A serving counter has a wooden top on a welded steel frame. This piece carries the top across the counter's depth, near one end.

- It fits between the two legs of a steel hoop, whose inner faces are 826 mm apart.
- It lies on two 40 x 40 mm uprights, centred 393 mm either side of its middle. Their tops are 40 mm below the wood.
- The top has pilot holes for 4.8 x 55 mm screws, driven from below, at -300, 0 and 300 mm from the middle. The wood is 22 mm thick, and the pilots are 16.5 mm deep.
- A guest leaning on the counter's end loads its middle with 700 N.
- Indoors, with occasional splashes.
- 80 a year.

The height between uprights and wood is 40 mm, so I use 40 x 40 x 2 mm square tube in S235. It is sawn to 826 mm to meet both legs of the hoop, welded, and then powder coated with the frame.

Three 5.5 mm holes go through both walls. A 55 mm screw passes the 40 mm of tube and bites 15 mm into the wood, 7 mm short of its upper face.

With 700 N in the middle of a 786 mm span, the moment is 700 x 0.786 / 4 = 138 N m. The middle hole leaves a section modulus of about 3,070 mm³, so the stress is 45 MPa. Strength would allow a thinner wall, but 2 mm is easy to weld.

The model, in OpenSCAD:

```openscad
// Bearer.

$fn = 96;

TOP_W = 860;
HOOP_INSET = 14;
HOOP_T = 3;
TUBE = 40;
TUBE_WALL = 2;
TUBE_R = 4;
HOOP_W = TOP_W - 2 * HOOP_INSET;
INSIDE_W = HOOP_W - 2 * HOOP_T;
TOP_SCREWS_Y = [-300, 0, 300];
CLEAR_M5 = 5.5;
eps = 1;

module rounded_square(size, r) {
    offset(r = r)
        square(size - 2 * r, center = true);
}

module tube(length, size, wall, corner) {
    rotate([90, 0, 90])
        linear_extrude(height = length, center = true)
            difference() {
                rounded_square(size, corner);
                rounded_square(size - 2 * wall, corner - wall);
            }
}

difference() {
    tube(INSIDE_W, TUBE, TUBE_WALL, TUBE_R);

    for (x = TOP_SCREWS_Y)
        translate([x, 0, 0])
            cylinder(d = CLEAR_M5, h = TUBE + 2 * eps, center = true);
}
```
